A fuel nozzle is carried at a slant under a robot's slide. This part connects three things that all end in one vertical plane: the slide's swing plate, the clamp round the nozzle's handle, and the bracket of the cylinder that pulls the trigger.

Datum: the clamp's centre. The handle's axis rises forward at 52° to the slide's travel.
- Swing plate: three M5 threads in its edge, 59 mm above the datum and 27, 51 and 75 mm behind it. The slide plate's underside is 6 mm above these threads, and the hanger must swing free beneath it.
- Clamp: 36 mm along the handle and 84 mm across. Four M5 screws come through it, ±9 mm along and ±33 mm across, and reach 7 mm beyond its face.
- Bracket: two M4 threads, 85 and 105 mm down the handle and 89 mm off its axis on the lever's side, which faces forward and down.
- Load: about 2 kg of nozzle and fittings, and 121 N from the trigger cylinder. If a car drives off with the spout in it, a pin shears and lets the swing plate turn; until then the spout's tip, 300 mm ahead of the datum, is pulled sideways with up to 75 N.
- 100 a year, outdoors.

Since all three neighbours end in one plane, a flat plate can join them without a bend or a weld. It is laser-cut from 6061, which makes the slanted outline free, and the holes are then drilled and tapped in a jig.

The plate is 8 mm thick because the clamp's screws end in it: 7 mm of M5 thread holds them without loose nuts. The swing plate's and bracket's screws pass through clearance holes from the outside. A car that drives off twists the plate with 75 N x 0.34 m = 25 N m. In the 63 x 8 mm section just above the clamp's screws that is about 20 MPa of shear, and 6061-T6 yields at about 160.

One lobe follows the clamp and another runs down to the bracket. The trigger's push and its reaction at the handle therefore close through this one plate and do not load the slide.

The top edge stops 0.5 mm below the slide plate, so the hanger turns under it when the nozzle breaks free.

The model, in build123d:

```python
"""Hanger. The origin is the centre of the robot's tool flange, with z forward along the slide's travel and y up; the brief's datum, the clamp's centre, is NOZZLE_AT."""

import math
from dataclasses import dataclass, replace
from functools import cache
from build123d import *

X = Vector(1, 0, 0)
Z = Vector(0, 0, 1)
PITCH = {3: 0.5, 4: 0.7, 5: 0.8, 6: 1, 8: 1.25, 10: 1.5, 12: 1.75}
CLEAR = {3: 3.4, 4: 4.5, 5: 5.5, 6: 6.6, 8: 9, 10: 11}
COUNTERBORE = {3: 6, 4: 8, 5: 10, 6: 11}


def frame(origin, z_dir, x_dir=None):
    return Location(Plane(origin, x_dir=x_dir, z_dir=z_dir))


def section(*corners, on=Plane.XZ):
    """A sketch through corners (u, v); a third number chamfers that corner or, if negative, rounds it."""
    with BuildSketch(on) as sketch:
        with BuildLine():
            Polyline(*[corner[:2] for corner in corners], close=True)
        make_face()
        for u, v, size in (corner for corner in corners if len(corner) == 3):
            vertex = sketch.vertices().sort_by_distance((u, v, 0))[0]
            chamfer(vertex, size) if size > 0 else fillet(vertex, -size)
    return sketch.sketch


@dataclass(frozen=True)
class Drilling:
    """A drilled hole: its mouth, its way, and the depth of its full diameter."""
    at: Vector
    along: Vector
    d: float
    depth: float
    through: bool = False
    tap: float = 0
    pitch: float = 0
    thread: float = 0  # length of the thread
    sink: float = 0  # countersink's diameter
    bore: tuple = ()  # counterbore's diameter and depth
    reamed: bool = False
    flat: bool = False  # a recess with a flat floor

    def reversed(self):
        return replace(self, at=self.at + self.along * self.depth, along=-self.along)


def tapped(at, along, m, length, through=False, pitch=None):
    pitch = pitch or PITCH[m]
    core = round((m - pitch) * 20) / 20
    return Drilling(Vector(at), Vector(along), core, length if through else length + 3 * pitch, through, m, pitch, length)


def bores(holes):
    """The room that these holes take, threads at their major diameter."""
    cutters = []
    for hole in holes:
        r, end = hole.d / 2, hole.depth + hole.through
        mouth = (hole.tap or hole.d) / 2
        if hole.bore:
            side = [(hole.bore[0] / 2, -0.5), (hole.bore[0] / 2, hole.bore[1]), (mouth, hole.bore[1])]
        elif hole.sink:
            side = [(hole.sink / 2 + 0.5, -0.5), (mouth, hole.sink / 2 - mouth)]
        else:
            side = [(mouth, -0.5)]
        if hole.through or hole.flat:
            side += [(mouth, end), (0, end)]
        else:
            side += [(mouth, hole.thread), (r, hole.thread)] * bool(hole.tap) + [(r, end), (0, end + 0.6 * r)]
        outline = Wire.make_polygon([(u, 0, v) for u, v in [(0, -0.5), *side]])
        cutters.append(frame(hole.at, hole.along) * Solid.revolve(Face(outline), 360, Axis.Z))
    return cutters


@dataclass(frozen=True, eq=False)
class Screws:
    """A set of like screws. spots: (mouth, way) of each; grip: from the mouth to the tapped piece; recess: how deep the head sits, negative on a washer.
    Every screw goes in with locking sealant."""
    norm: str
    m: int
    length: float
    spots: list
    grip: float
    recess: float = 0

    @property
    def places(self):
        return [frame(at + way * self.recess, -way) for at, way in self.spots]

    def clear(self, depth=None, start=0):
        """Clearance holes, in the piece that begins at start."""
        sunk, seat = self.norm == "ISO10642" and not start, self.norm != "ISO10642" and self.recess > 0 and not start
        return [Drilling(at + way * start, way, CLEAR[self.m], depth or self.grip - start, True, sink=sunk * (2.24 * self.m + 2 * self.recess),
                         bore=(COUNTERBORE[self.m], self.recess) if seat else ()) for at, way in self.spots]

    def tapped(self, through=0):
        engaged = self.length + self.recess - self.grip + 2 * PITCH[self.m]
        return [tapped(at + way * self.grip, way, self.m, through or math.ceil(engaged), bool(through)) for at, way in self.spots]


def moved(place, holes):
    turn = Location((0, 0, 0), place.orientation)
    return [replace(hole, at=(place * Pos(hole.at)).position, along=(turn * Pos(hole.along)).position) for hole in holes]


CHEEK_END = 75
DECK_TOP = -92
DECK_T = 8
RAM_STROKE = 250
RAM_SHOULDER = 14
RAIL_X = -24
RAIL_H = 13
SLIDE_T = 10
SLIDE_FAR = -39.5
SWING_T = 12
SWING_L = 97
NOZZLE_AT = Vector(-13.5, -188, 447)
NOZZLE_TILT = 52
CLAMP_W, CLAMP_L, HANGER_T = 84, 36, 8
TRIGGER_Z = -95
TRIGGER_Y = -84
TRIGGER_T = 10
DECK_LOW = DECK_TOP - DECK_T
SLIDE_TOP = DECK_LOW - RAIL_H
SLIDE_Z = CHEEK_END + RAM_SHOULDER + RAM_STROKE  # the slide plate's rear edge, with the slide run out
SLIDE_LOW = SLIDE_TOP - SLIDE_T
PIVOT_AT = Vector(RAIL_X, SLIDE_LOW, SLIDE_Z + 16)
NOZZLE = Location(NOZZLE_AT, (-NOZZLE_TILT, 0, 0))  # its z runs up the handle, its -y toward the lever
HANGER_X = SLIDE_FAR - NOZZLE_AT.X  # the hanger's face, in the nozzle's frame
SIDE = Plane((0, 0, 0), Z, -X)  # sketches on it are (z, y)


def spots(way, *points):
    return [(Vector(point), way) for point in points]


HANGER_SCREWS = Screws("ISO4762", 5, 20, spots(X, *[(SLIDE_FAR - HANGER_T, SLIDE_LOW - SWING_T / 2, PIVOT_AT.Z + z) for z in (17, 41, 65)]), HANGER_T)
CLAMP_SCREWS = Screws("ISO4762", 5, 60, spots(-X, *[(-HANGER_X, y, z) for y in (-33, 33) for z in (-9, 9)]), -2 * HANGER_X, -1)  # this set and the next are in the nozzle's frame
BRACKET_SCREWS = Screws("ISO4762", 4, 16, spots(X, *[(HANGER_X - HANGER_T, TRIGGER_Y - TRIGGER_T / 2, TRIGGER_Z + z) for z in (-10, 10)]), HANGER_T)


def hanger_holes():
    return HANGER_SCREWS.clear() + moved(NOZZLE, CLAMP_SCREWS.tapped(through=HANGER_T) + BRACKET_SCREWS.clear())


def hanger_outline():
    def beside(y, z):
        at = (NOZZLE * Pos(0, y, z)).position
        return at.Z, at.Y, -5
    edge, foot, top, rear = CLAMP_W / 2, TRIGGER_Y - TRIGGER_T - 2, SLIDE_LOW - 0.5, PIVOT_AT.Z + 8  # it swings clear under the slide plate
    return section((rear, top, -5), (SLIDE_Z + SWING_L, top, -5), beside(20, CLAMP_L / 2), beside(-edge, CLAMP_L / 2), beside(foot, TRIGGER_Z + 18), beside(foot, TRIGGER_Z - 18),
                   beside(foot + 18, TRIGGER_Z - 18), beside(-10, -CLAMP_L / 2 - 4), beside(edge, -CLAMP_L / 2 - 4), (rear, top - SWING_T - 3, -5), on=Plane.XY)


@cache
def make_hanger():
    with BuildPart() as hanger:
        extrude(SIDE.offset(-SLIDE_FAR) * hanger_outline(), amount=HANGER_T, dir=-X)
        add(bores(hanger_holes()), mode=Mode.SUBTRACT)
    return hanger.part


result = make_hanger()
```
